- Fixed jaw of a suture passer for a 6 mm cannula; it turns the needle upward and holds the suture. 1,500 a year.
- Datum: rear end of the jaw, on the shaft's axis; x forward, y up, mm.
- Shaft: tube 4.5 / 3.7 mm, reaching x = 0.5, permanently joined.
- Push rod: 3.5 mm, reaching x = 8.6, pinned at x = 5.8 to the upper jaw's link. That 1 mm pin is fitted last, from the side.
- Upper jaw: heel 3.1 mm wide, on a 1.5 mm pivot at (11, -0.35); its tip ends at x = 35.9.
- Needle: strip 1.5 × 0.25 mm, strained at most 6%. It must rise steeply near x = 29; its point rests at x = 25.5, its suture notch 3.2 mm behind.
- Cover strip: 0.8 mm thick, 3.1 mm wide, flat over the needle from x = 14.6, with a raised tail back to x = 12.8.
- Suture: braid, 0.5 to 0.6 mm, loaded from the tip.
- Loads: 475 N pull at the shaft, 500 N at the pivot.
- Steam, 134 °C.

The needle's turn governs the shape. A ramp of 3.35 mm radius strains the strip 0.125 / 3.2 = 3.9% and fits inside a 5.6 mm jaw. The ramp ends in a hump, which supports the strip until it leaves. The track is 1.6 mm wide and 0.35 mm high; a 3.2 mm seat above it takes the heel and the cover.

At the shaft end a 3.6 mm bore guides the push rod within a wall of 0.8 to 1 mm. A socket 0.5 mm deep centres the tube, and its thin lip melts into the weld. A 1.3 mm side hole admits the link pin and drains the bore.

The suture slot is 0.7 mm wide, so the braid runs free. A 0.4 mm throat at the tip makes it snap in and stay, and a side pocket leads it to the needle's notch.

The jaw is turned from 420 bar and milled. It is welded soft, with preheat, and hardened afterwards.

The model, in FreeCAD:

```python
"""Lower jaw."""

import FreeCAD as App
import Part
from FreeCAD import Vector
from math import radians, tan

DRILL_POINT = 118
SHAFT_BORE_D = 4.55
SEAM = 123
JAW_D, JAW_L = 5.6, 37
SEAM_D, SWELL_TO, TAPER_FROM, TIP_D, TIP_R = 5.2, 9, 28, 4.4, 0.8
SOCKET_DEPTH = 0.5  # centres the shaft; its lip melts into the weld
JAW_BORE_D, JAW_BORE_DEPTH = 3.6, 9  # guides the actuator, within a wall of 0.8 to 1
PLATFORM, HUMP, TIP_TOP = -0.8, 1.4, 0.1
JAW_TOP = [(9.5, 2.9, 0), (13.2, 2.9, 1.5), (14.4, PLATFORM, 1.1), (27, PLATFORM, 1.1), (28.2, HUMP, 1.5),
           (32.6, HUMP, 1), (33.5, TIP_TOP, 1.1), (39, TIP_TOP, 0)]
SHOULDER = [(24, PLATFORM), (31, PLATFORM), (37, 0.5)]  # on both sides of the hump, under the teeth
JAW_PIVOT = (11, -0.35)
JAW_PIN_D, JAW_PIN_HEAD_D = 1.5, 2.4  # a shoulder rivet of hard-drawn wire, sunk and dressed flush
SPIGOT_D, SPIGOT_HEAD_D, RIVET_PLAY = 1.2, 2.1, 0.03  # its shoulder spaces the cheeks, and only its thin end is upset
ACCESS_D = 1.3  # the pin that joins push rod and link goes in by this hole, which also drains the shaft
RAMP_AT, RAMP_R = (26, HUMP), 3.35
TRACK_FROM, TRACK_W, TRACK_H = 4.9, 1.6, 0.35
SEAT_W, SEAT_FROM = 3.2, 8.6
SUTURE_Z, SUTURE_SLOT_W, THROAT_W = 0.2, 0.7, 0.4  # off centre, so that the blade's point and neck have a wide ledge
SUTURE_SAW_D, SUTURE_SLOT = 13, [(27, -4.8), (29, -4.8)]
MOUTH_DEPTH, MOUTH_ANGLE = 1.8, 60
SUTURE_POCKET_W, SUTURE_POCKET = 1, [(25.2, 0.3), (23.8, 0.65), (22.8, 0.65), (22.1, 0.3)]  # (x, z)
COVER_W = 3.1
JAW_LINK_AT = (128.8, 0)


def polygon_face(points):
    """The flat face with these corners."""
    return Part.Face(Part.makePolygon(points + points[:1]))


def point_depth(d):
    """The height of a drill's point."""
    return d / 2 / tan(radians(DRILL_POINT / 2))


def swept(path, width, depth):
    """What a circle covers along a path of points, to that depth on both sides of the plane."""
    shape = None
    for (x1, y1), (x2, y2) in zip(path, path[1:]):
        start, end = Vector(x1, y1, -depth), Vector(x2, y2, -depth)
        along = (end - start).normalize() * (width / 2)
        side = Vector(-along.y, along.x, 0)
        outline = Part.Wire([
            Part.LineSegment(start - side, end - side).toShape(),
            Part.Arc(end - side, end + along, end + side).toShape(),
            Part.LineSegment(end + side, start + side).toShape(),
            Part.Arc(start + side, start - along, start - side).toShape(),
        ])
        leg = Part.Face(outline).extrude(Vector(0, 0, 2 * depth))
        shape = leg if shape is None else shape.fuse(leg)
    return shape


def drilled(d, depth):
    """A blind hole with the drill's point, along x: its mouth on x = 0, its floor on x = depth."""
    profile = polygon_face([Vector(0, 0, 0), Vector(depth + point_depth(d), 0, 0), Vector(depth, d / 2, 0), Vector(0, d / 2, 0)])
    return profile.revolve(Vector(0, 0, 0), Vector(1, 0, 0), 360)


def jaw_turned():
    """The lower jaw's round outside."""
    profile = polygon_face([
        Vector(x, y, 0)
        for x, y in [(0, 0), (JAW_L, 0), (JAW_L, TIP_D / 2), (TAPER_FROM, JAW_D / 2), (SWELL_TO, JAW_D / 2), (0, SEAM_D / 2)]
    ])
    turned = profile.revolve(Vector(0, 0, 0), Vector(1, 0, 0), 360)
    tip = max(turned.Edges, key=lambda edge: edge.CenterOfMass.x)
    return turned.makeFillet(TIP_R, [tip])


def jaw_relief():
    """What is cut away above the lower jaw."""
    outline = [(x, y) for x, y, _ in JAW_TOP] + [(JAW_TOP[-1][0], JAW_D), (JAW_TOP[0][0], JAW_D)]
    relief = polygon_face([Vector(x, y, -JAW_D) for x, y in outline]).extrude(Vector(0, 0, 2 * JAW_D))
    for x, y, r in JAW_TOP:
        if r:
            corner = Vector(x, y, 0)
            edge = min(relief.Edges, key=lambda e: e.CenterOfMass.distanceToPoint(corner))
            relief = relief.makeFillet(r, [edge])
    return relief


def rivet(play=0):
    """Journal, shoulder and spigot across the lower jaw, with a 90 degree cone at each end."""
    journal, spigot, end = (JAW_PIN_D + play) / 2, (SPIGOT_D + play) / 2, JAW_D / 2
    profile = polygon_face([
        Vector(x, 0, z)
        for x, z in [(0, -end), (SPIGOT_HEAD_D / 2, -end), (spigot, SPIGOT_HEAD_D / 2 - spigot - end), (spigot, -SEAT_W / 2), (journal, -SEAT_W / 2),
                     (journal, end + journal - JAW_PIN_HEAD_D / 2), (JAW_PIN_HEAD_D / 2, end), (0, end)]
    ])
    return profile.revolve(Vector(0, 0, 0), Vector(0, 0, 1), 360)


jaw = jaw_turned()
for d, depth in ((SHAFT_BORE_D, SOCKET_DEPTH), (JAW_BORE_D, JAW_BORE_DEPTH)):
    jaw = jaw.cut(drilled(d, depth))

# Cheeks, platform and hump
jaw = jaw.cut(jaw_relief())
for z in (COVER_W / 2, -COVER_W / 2 - JAW_D):
    outline = [*SHOULDER, (SHOULDER[-1][0], JAW_D), (SHOULDER[0][0], JAW_D)]
    jaw = jaw.cut(polygon_face([Vector(x, y, z) for x, y in outline]).extrude(Vector(0, 0, JAW_D)))

# Needle track, and above it the seat for heel and cover; both start round and end in the ramp
ramp_x, ramp_y = RAMP_AT
for start, radius, width in ((TRACK_FROM, RAMP_R, TRACK_W), (SEAT_FROM, RAMP_R - TRACK_H, SEAT_W)):
    bottom, top = ramp_y - radius, ramp_y + radius
    z = -width / 2
    outline = Part.Wire([
        Part.LineSegment(Vector(start, bottom, z), Vector(ramp_x, bottom, z)).toShape(),
        Part.Arc(Vector(ramp_x, bottom, z), Vector(ramp_x + radius, ramp_y, z), Vector(ramp_x, top, z)).toShape(),
        Part.LineSegment(Vector(ramp_x, top, z), Vector(start, top, z)).toShape(),
        Part.LineSegment(Vector(start, top, z), Vector(start, bottom, z)).toShape(),
    ])
    jaw = jaw.cut(Part.Face(outline).extrude(Vector(0, 0, width)))
    jaw = jaw.cut(Part.makeCylinder(width / 2, JAW_D, Vector(start, bottom, 0), Vector(0, 1, 0)))

# Suture slot and its mouth
for path, width in ((SUTURE_SLOT, SUTURE_SLOT_W), ([SUTURE_SLOT[-1], (JAW_L, SUTURE_SLOT[-1][1])], THROAT_W)):
    jaw = jaw.cut(swept(path, SUTURE_SAW_D, width / 2).translated(Vector(0, 0, SUTURE_Z)))
jaw = jaw.cut(swept(SUTURE_POCKET, SUTURE_POCKET_W, JAW_D).rotated(Vector(0, 0, 0), Vector(1, 0, 0), 90))
half = MOUTH_DEPTH * tan(radians(MOUTH_ANGLE / 2))
mouth = polygon_face([
    Vector(JAW_L - MOUTH_DEPTH, -JAW_D, SUTURE_Z),
    Vector(JAW_L, -JAW_D, SUTURE_Z - half),
    Vector(JAW_L, -JAW_D, SUTURE_Z + half),
])
jaw = jaw.cut(mouth.extrude(Vector(0, 2 * JAW_D, 0)))

jaw = jaw.cut(rivet(RIVET_PLAY).translated(Vector(*JAW_PIVOT, 0)))
jaw = jaw.cut(Part.makeCylinder(ACCESS_D / 2, JAW_D, Vector(JAW_LINK_AT[0] - SEAM, JAW_LINK_AT[1], -JAW_D)))

result = jaw.removeSplitter()
Part.show(result)
```
